Inside the aluminium fork of a robot's wrist, a small shaft with a mitre gear 49 mm across on its inner end runs in two 17 x 35 x 10 bearings, and this housing holds them and lets the shaft be built up on the bench. The fork has a 52 H7 bore, 42 mm deep from a seat face, and a 77 mm recess above that face; from the face, outward positive, the bearings lie at −43 to −33 and −2 to 8 mm with a 31 mm spacer between their inner rings, and a spur gear's teeth turn from 13 mm outward. At peak the mitre's teeth push with 1.9 kN and the spur gear's with 0.7 kN, in grease, and 400 housings a year are needed.

The 49 mm mitre is larger than the bearings but passes the fork's 52 mm bore. Shaft, bearings and housing can therefore go in together from outside. I turn the housing from C45, which expands like the bearings; seats cut straight in the aluminium would loosen as the wrist warms.

A spigot of 51.96 mm, 43 mm long, centres it in the bore and supports the inner bearing, which takes about 1.5 times the overhung mitre's push.

The land between the seats is 30.9 mm long against the 31 mm spacer. The bearings keep 0.1 mm of play and are not squeezed.

The flange is 75 mm across and 5 mm thick, with four M5 screws on 64 mm. Their heads end 10 mm above the seat face, 3 mm below the spur gear.

CAD program (CadQuery, mm):

```python
"""Cross cartridge. The fork's seat face lies at z = -78, and outward is -z; z = 0 is the mitre's apex."""

import cadquery as cq

CLEARANCE = {5: 5.5}  # ISO 273 medium
PILOT = 0.02  # off the radius of a spigot (f7) that centres in an H7 seat
FIT = 0.006  # on the radius: the play of a bearing's outer ring in its seat (H6)
CROSS_BORE = [(18.1, -86), (17.5 + FIT, -85.4), (17.5 + FIT, -75.9), (15, -75.9), (15, -45), (17.5 + FIT, -45), (17.5 + FIT, -35.6), (18.1, -35)]  # the outer bearing floats
CROSS_CARTRIDGE = [(25.2, -35), (26 - PILOT, -35.8), (26 - PILOT, -78), (37.5, -78), (37.5, -83), (24, -83), (24, -86), *CROSS_BORE]

cartridge = cq.Workplane("XZ").polyline(CROSS_CARTRIDGE).close().revolve(360, (0, 0), (0, 1))

CROSS_CARTRIDGE_BOLTS = (
    cq.Workplane("XY", origin=(0, 0, -83))
    .polarArray(64 / 2, 45, 360, 4)
    .circle(CLEARANCE[5] / 2)
    .extrude(5)
)

result = cartridge.cut(CROSS_CARTRIDGE_BOLTS)
```
